When a bush is pressed into an aluminium lug, 42 mm across with a 34 mm bore, this part takes the 10 kN from below. It sits on a 40 mm round pedestal with a 9.9 mm spigot, 6 mm high, and two M5 threads 24 mm apart from left to right. From the pedestal's top, the lug must land at 21 mm. It comes from above, waits 4 mm higher, and is pushed forward with 400 N at 32 mm height, so its front needs a square stop. The bush comes 2.5 mm out of the lug and may be pressed a few millimetres further. The casting's 47 mm tube lies 42 mm in front of the lug's axis and 68 mm up, and a moving cradle passes 22 mm beside the axis. A web 36 mm wide joins tube and lug, its underside 46 mm up. At the left of the casting's two lugs its pinion tower slants down to the front left, 28 degrees off plumb, and ends in a 62 mm flange, the middle of its end face 25 mm right of the lug's axis, 59 mm in front and 17 mm up. Yearly need: 24.

The bush has to pass through the face that carries its lug, so the anvil is hollow: a 37 mm bore, 13 mm deep. The lug stands on the ring between 37 and 42 mm, 310 mm², at 32 MPa. The two M5 heads lie in the bore on an 8 mm floor and still leave 5.5 mm for pressing past the middle.

The block is 42 mm wide, which clears the cradle by 1 mm. Its walls are thus only 2.5 mm at the sides. That calls for 42CrMo4, bought quenched and tempered, and nitrided 0.2 to 0.3 mm deep against wear after machining. Induction hardening would go right through the walls at the face and could crack them.

A fence rises in front, 8 mm thick. Its flat land runs from 21 to 36 mm, so the push at 32 mm meets it squarely and does not tip the lug. Above it, 8 mm of slope at 30 degrees guides the lug in, and the fence ends at 44 mm, 2 mm below the web. The corners are cut 12 mm: at the rear this stays just outside the lug's circle, and in front it lets the tower's flange pass with 2.7 mm to spare, where a square corner would be hit.

The part in FreeCAD (millimetres):

```python
"""Anvil."""

import math

import FreeCAD as App
import Part
from FreeCAD import Vector

ANVIL_W, ANVIL_T, ANVIL_FLOOR, ANVIL_BORE, ANVIL_CORNER, ANVIL_SPIGOT, ANVIL_SCREWS = 42, 21, 8, 37, 12, (10, 6), 24  # hollow, so that the bush passes through its lug
FENCE_T, FENCE_LAND, FENCE_RAMP, FENCE_ANGLE = 8, 15, 8, 30  # a flat fence squares the lug and takes the 400 N push, but leaves the lug free from left to right
LUG_D = 42
CLEAR = {3: 3.4, 4: 4.5, 5: 5.5, 6: 6.6, 8: 9, 10: 11, 12: 13.5}
LEAD_IN = 0.5
UP = Vector(0, 0, 1)
DOWN = Vector(0, 0, -1)
SIDES = (-1, 1)


def pair(w, z=0):
    return [Vector(s * w / 2, 0, z) for s in SIDES]


def drilled(shape, d, depth, places, way=UP):
    return shape.cut([Part.makeCylinder(d / 2, depth, p, way * -1) for p in places])


def seat(shape, d, depth, places, way=UP):
    """Fitting bores with a lead-in."""
    shape = drilled(shape, d, depth, places, way)
    return shape.cut([Part.makeCone(d / 2 + LEAD_IN, d / 2, LEAD_IN, p, way * -1) for p in places])


FENCE_SLOPE = [(-LUG_D / 2 - rise * math.tan(math.radians(FENCE_ANGLE)), ANVIL_T + FENCE_LAND + rise) for rise in (0, FENCE_RAMP)]

front, top = -LUG_D / 2 - FENCE_T, FENCE_SLOPE[1][1]
side = back = ANVIL_W / 2
outline = [
    (-side + ANVIL_CORNER, front),
    (side - ANVIL_CORNER, front),
    (side, front + ANVIL_CORNER),
    (side, back - ANVIL_CORNER),
    (side - ANVIL_CORNER, back),
    (-side + ANVIL_CORNER, back),
    (-side, back - ANVIL_CORNER),
    (-side, front + ANVIL_CORNER),
]
wire = Part.makePolygon([Vector(x, y, 0) for x, y in outline + outline[:1]])
anvil = Part.Face(wire).extrude(Vector(0, 0, top))

# the face, and the fence with its lead-in
profile = [(ANVIL_W, top), *FENCE_SLOPE[::-1], (-LUG_D / 2, ANVIL_T), (ANVIL_W, ANVIL_T)]
wire = Part.makePolygon([Vector(-ANVIL_W, y, z) for y, z in profile + profile[:1]])
anvil = anvil.cut(Part.Face(wire).extrude(Vector(2 * ANVIL_W, 0, 0)))

anvil = drilled(anvil, ANVIL_BORE, ANVIL_T - ANVIL_FLOOR, [Vector(0, 0, ANVIL_T)])
anvil = seat(anvil, ANVIL_SPIGOT[0], ANVIL_FLOOR, [Vector(0, 0, 0)], DOWN)
anvil = drilled(anvil, CLEAR[5], ANVIL_FLOOR, pair(ANVIL_SCREWS, ANVIL_FLOOR))

result = anvil.removeSplitter()
Part.show(result)
```
